At the back of a small robot joint's motor, one part links the rotor to its brake and its encoder. It also holds a small bearing for a tube inside the shaft. Datum: rear face of the motor bearing's inner ring, z toward the back, mm.

- Motor shaft: 16.03 across, from z = 0 to 10. The part must hold by its grip alone.
- Motor bearing 17 × 26 × 5: press only on the inner ring, which is under 20 across.
- Brake disc: 2 thick, near z = 4.5 to 6.6, with a hexagon hole 22.06 across flats; it slides axially. Torque 0.3 N m.
- The brake is fitted from behind. Its bore is 24.4 up to z = 7.8 and 23 beyond.
- Encoder ring: bore 20.5, from z = 14.5 to 19.5, M20.5 × 0.5 thread at its back end, removable.
- Tube bearing: 12 × 18 × 4, from z = 11.5.
- Speed 3,030 rpm. 600 a year.

Brake, encoder ring and tube bearing go on from behind, so the outside steps down toward the back. I turn it from C45, which stands the disc's rubbing on the flats, then mill the hexagon and grind the seats.

The 16 mm bore grips the shaft with 0.03 mm of interference over 10 mm. I estimate that this holds 8 N m, far above the brake's 0.3. A nose 19.5 mm across and 1 mm long presses on the bearing's inner ring only.

The hexagon is 22 mm across flats and runs from z = 1 to 7.1. Its corners are turned down to 23.8 mm so that the brake's 24.4 mm bore passes. Behind it the neck is 21.8 mm, clear of the 23 mm bore.

At z = 14.5 a step stops the encoder ring on a 20.48 mm pilot, with the thread on the last 3 mm. Inside, a 17.99 mm seat holds the tube's bearing against a 1 mm lip.

The part in build123d (millimetres):

```python
"""Wrist rotor hub. z = 0 is the joint's output seam; the brief's datum lies at z = 50."""

import math
from dataclasses import dataclass
from build123d import *

EDGE = 0.5  # lead-in chamfer of turned edges
FINE = 0.02  # off the encoder ring's bore, at the pilot that centres it
PRESS = 0.02  # half of it is the interference at the tube bearing's seat
SEAM = 0.5
SEAM_SCREWS = 8
PILOT = 2
WAVE_SPRING = 1.5
BRAKE_FLANGE = 3
READER_T = 2
BEARING_LIP = 1.5
BRAKE_PILOT = 1.5
DISC_T = 2
RING_HUB = 5
RING_GAP = 0.5
GUIDE_RIM = 1.5
TIE = (2.5, 1)


@dataclass(frozen=True)
class Socket:
    """A keyed board socket with its plug in it, at catalogue sizes."""

    name: str
    sold_as: str
    header: tuple  # width, depth, height
    legs: tuple  # behind the header: width, depth
    plug: tuple  # width, length outside the header, height
    level: float  # of the cores, over the board
    pitch: float = 0  # between two cores that leave singly
    latch: float = 0  # height of one that stands over the plug
    holes: tuple = ()  # in the board, by rows: how far behind the header's mouth, diameter, count, pitch

    passage = property(lambda k: math.ceil(2 * math.hypot(k.plug[0], k.plug[2]) + 0.1) / 2)  # the hole that its plug goes through


MICRO_FIT = Socket("Wrist power socket", "Molex Micro-Fit 3.0 socket 43650-0200 with latching plug 43645-0200, 2 poles, 8.5 A", (9.7, 8.9, 5.6), (4.5, 1), (6.9, 7.7, 4.6), 2.3, 3, 7.6,
                   holes=((8.9, 1, 2, 3), (4.6, 3, 1, 0)))
PICO_LOCK = Socket("Wrist motor socket", "Molex Pico-Lock 2.0 socket 205338-0004 with latching plug, 4 poles, 5.5 A", (12.1, 7.6, 2), (7.1, 0.6), (10, 2, 2), 1.1)
ZE_4 = Socket("Signal socket", "JST socket SM04B-ZESS-TB with latching plug ZER-04V-S, 4 poles, 2 A", (10.6, 7.5, 5.8), (5.3, 2), (7.5, 2.5, 5), 3)
GH_2 = Socket("Brake socket", "JST socket SM02B-GHS-TB with latching plug GHR-02V-S, 2 poles, 1 A", (5.8, 4.1, 4.3), (1.9, 1.1), (3.8, 2.2, 4.2), 2)
SH_2 = Socket("Thermistor socket", "JST socket SM02B-SRSS-TB with plug SHR-02V-S, 2 poles, 1 A", (4, 4.3, 3), (1.6, 1.1), (3, 2, 2.8), 1.5)
THIN = (1.6, 1.6, 2)
BEND = 3.1  # radius of a cable's bends, in diameters


@dataclass(frozen=True)
class Deck:
    """A round board with a flat, and the guide in its middle hole."""

    name: str
    screw: float
    post_r: float
    post_angles: tuple
    board_d: float
    board_hole: float
    board_flat: float
    guide_bore: float
    saddle: float  # the way that the bus leaves the middle hole
    cores: tuple
    sockets: dict  # by use: kind, and x, y and heading of the cable where it leaves the plug

    posts = property(lambda k: circle(2 * k.post_r, k.post_angles))
    lane = property(lambda k: k.cores[0] + 0.2)  # the cores lie side by side on the saddle
    saddle_w = property(lambda k: 3 * k.lane + 0.6)
    tie_r = property(lambda k: k.board_hole / 2 + GUIDE_RIM + TIE[0] / 2 + 0.25)


@dataclass(frozen=True)
class Stack(Deck):
    """Brake, encoder reader and driver board at the back of a joint. The bus goes down past the board's flat into the branch."""

    post_l: float
    brake_d: float
    encoder_d: tuple  # output ring, motor ring
    lead: float  # thickness of the motor's flat lead

    lead_r = property(lambda k: k.post_r - 1)
    leads = property(lambda k: {"motor": k.lead, "thermistor": 1, "brake": 1})

    def rise(k, use):
        """Where a lead comes up round the board's edge, in line with its plug."""
        _, x, y, way = k.sockets[use]
        at, ahead = Vector(x, y), polar(1, way)
        return at + ahead * (math.sqrt(at.dot(ahead) ** 2 + (k.board_d / 2 + (BEND - 0.1) * min(k.leads[use], 1.45)) ** 2 - at.length**2) - at.dot(ahead))

    def lead_angle(k, use):
        return round(math.degrees(math.atan2(k.rise(use).Y, k.rise(use).X)))

    def plug_holes(k, z):
        """Place and size of the holes in the motor cup that the stator's two plugs pass."""
        sizes = {use: k.sockets[use][0].passage for use in ("motor", "thermistor")}
        return [(Pos(polar(min(k.lead_r, k.post_r + 3 - d / 2 - (k.screw < 3)), k.lead_angle(use), z)), d) for use, d in sizes.items()]


POST_ANGLES = (30, 150, 270)
WRIST_STACK = Stack("Wrist", 2.5, 23.5, POST_ANGLES, 55, 12, 19, 10, 270, THIN, post_l=20, brake_d=40, encoder_d=(23, 34), lead=1.4, sockets={
    "shaft power": (MICRO_FIT, -13.1, -19.2, 270), "shaft signal": (ZE_4, 14.3, -5.3, 270), "branch power": (MICRO_FIT, -10.6, 18.2, 80), "branch signal": (ZE_4, 7, 20, 97),
    "motor": (PICO_LOCK, 14.4, -22.2, 303), "thermistor": (SH_2, 25.5, -10.3, 338), "brake": (GH_2, -26.4, -7, 180)})


@dataclass(frozen=True)
class Size:
    """One size of joint. z runs from the output seam to the cap, and the branch points to +y."""

    name: str
    d: float  # barrel
    reach: float  # seam to the branch's axis
    branch: float
    rim: float  # middle of the slanted opening, above the branch's axis
    crown: float  # top of the cap, likewise
    crown_slope: float
    crown_r: float
    cap_screw: float
    cap_circle: float
    cap_angles: tuple
    band: float
    wall: float
    ledge: float
    screw: float
    bolts: tuple  # in the reducer's flange, in its circular spline
    dowel_angle: float
    past_tip: float  # a radial screw's blind hole goes so far past its tip
    spigot: float
    gear: tuple  # outside, its bolt circle, circular spline, its bolt circle, pitch circle
    gear_l: tuple  # circular spline, bearing, hat flange
    flanges: tuple  # front plate, motor cup
    bearing: tuple  # bore, outside, width
    seal: tuple  # outside, width
    nose_seal: tuple  # bore, outside, width
    tail_bearing: tuple  # bore, outside, width; the cable tube runs in it
    hub: tuple  # across the flats, over the corners, seat of the encoder ring
    stator: tuple  # outside, bore, stack, end winding
    rotor_bore: float
    cup_d: float
    shaft_bore: float
    tube_bore: float
    stack: Stack
    bus_y: float  # where the bus meets the branch's axis
    o_rings: tuple  # bore and cord, on the circular spline and on the flexspline's rim
    torque: tuple  # motor, brake, joint rated, joint peak, N m

    r = property(lambda s: s.d / 2)
    spigot_end = property(lambda s: -SEAM - s.band - EDGE)
    screw_z = property(lambda s: -SEAM - s.band / 2)
    opening = property(lambda s: s.cup_d + 1.5)
    spline_z = property(lambda s: -SEAM - PILOT)
    ring_z = property(lambda s: s.spline_z + s.gear_l[0] + 0.5)
    hat_z = property(lambda s: s.ring_z + s.gear_l[1])
    plate_z = property(lambda s: s.hat_z + s.gear_l[2])
    cup_z = property(lambda s: s.plate_z + s.flanges[0])
    seat_z = property(lambda s: s.cup_z + s.flanges[1])
    front_z = property(lambda s: s.plate_z + 1 + WAVE_SPRING)
    stator_z = property(lambda s: s.front_z + s.bearing[2] + 0.5 + s.stator[3])
    wall_z = property(lambda s: s.stator_z + s.stator[2] + s.stator[3] + 1.5)  # the motor cup's floor
    rear_z = property(lambda s: s.wall_z + BEARING_LIP)
    hub_z = property(lambda s: s.rear_z + s.bearing[2])
    brake_z = property(lambda s: s.hub_z + BRAKE_PILOT)
    disc_z = property(lambda s: s.brake_z + BRAKE_FLANGE)
    board_z = property(lambda s: s.brake_z + BRAKE_FLANGE + s.stack.post_l)
    encoder_z = property(lambda s: s.board_z - 10)
    tail_z = property(lambda s: s.encoder_z + 1 - s.tail_bearing[2])
    track_z = property(lambda s: s.board_z - READER_T - RING_GAP)  # the magnet tracks of both rings
    tube_start = property(lambda s: s.spigot_end + 1)
    tube_end = property(lambda s: s.board_z - 1.5)
    hat_d = property(lambda s: s.gear[1] - 12)  # bore of the flexspline's rim
    seat_d = property(lambda s: s.bearing[0] - 1)  # both ends of the rotor shaft
    flat = property(lambda s: s.seat_d / 2 - 0.4)
    angles = property(lambda s: spaced(SEAM_SCREWS))
    gear_angles = property(lambda s: spaced(s.bolts[0]))
    output_angles = property(lambda s: spaced(s.bolts[1], s.angles[0]))
    tube_d = property(lambda s: s.tail_bearing[0])


SMALL = Size("Wrist", d=75, reach=47, branch=54.5, rim=24, crown=44, crown_slope=4, crown_r=5, cap_screw=2.5, cap_circle=64, cap_angles=(30, 150, 270), band=9.5,
             wall=3.5, ledge=8, screw=3, bolts=(8, 8), dowel_angle=106, past_tip=2, spigot=66, gear=(70, 64, 50, 44, 36), gear_l=(6.5, 11, 2.5), flanges=(3, 3), bearing=(17, 26, 5), seal=(25, 4),
             stator=(50, 35, 8, 4), rotor_bore=26, cup_d=55, shaft_bore=13, tube_bore=10, nose_seal=(15, 21, 3), tail_bearing=(12, 18, 4), hub=(22, 23.8, 20.5), stack=WRIST_STACK,
             bus_y=38, o_rings=((37, 1), (55, 1.5)), torque=(0.25, 0.3, 10, 36))


def polar(r, angle, z=0):
    return Vector(r * math.cos(math.radians(angle)), r * math.sin(math.radians(angle)), z)


def circle(d, angles, z=0):
    """Places on a bolt circle."""
    return [Pos(polar(d / 2, a, z)) for a in angles]


def spaced(count, start=270):
    """Even angles, the first half a pitch past the start."""
    return [start + (k + 0.5) * 360 / count for k in range(count)]


def half_section(*points, edge=EDGE):
    """The section of a turned piece from (diameter, z) pairs, with its square outer corners broken."""
    ring = [Vector(d / 2, z) for d, z in points]
    if sum(a.cross(b).Z for a, b in zip(ring, ring[1:] + ring[:1])) < 0:
        ring.reverse()
    outline = []
    for before, p, after in zip(ring[-1:] + ring, ring, ring[1:] + ring[:1]):
        a, b = before - p, after - p
        size = min(edge, a.length / 3, b.length / 3)
        square = size and p.X > 0 and b.normalized().cross(a.normalized()).Z > 0.99
        outline += [p + a.normalized() * size, p + b.normalized() * size] if square else [p]
    with BuildSketch(Plane.XZ) as section:
        Polygon(*outline, align=None)
    return section.sketch


def hub_section(s):
    flats, points, seat = s.hub
    nose, neck, lip, bearing, top = s.bearing[0] + 2.5, flats - 0.2, s.tail_bearing[1] - 3, s.tail_bearing[1] - PRESS / 2, s.encoder_z + RING_HUB
    start, end = s.hub_z + 1, s.disc_z + DISC_T + 0.6
    return half_section((s.seat_d, s.hub_z), (nose, s.hub_z), (nose, start), (points, start), (points, end), (neck, end), (neck, s.encoder_z), (seat - FINE, s.encoder_z), (seat - FINE, top),
                        (bearing, top), (bearing, s.tail_z), (lip, s.tail_z), (lip, s.tail_z - 1), (s.seat_d, s.tail_z - 1), edge=0.25)


s = SMALL

with BuildPart() as part:
    revolve(hub_section(s), Axis.Z)
    with BuildSketch(Plane.XY.offset(s.hub_z)):
        Circle(s.hub[1])
        RegularPolygon(s.hub[0] / 2, 6, major_radius=False, mode=Mode.SUBTRACT)
    extrude(amount=s.encoder_z - s.hub_z, mode=Mode.SUBTRACT)

result = part.part
```
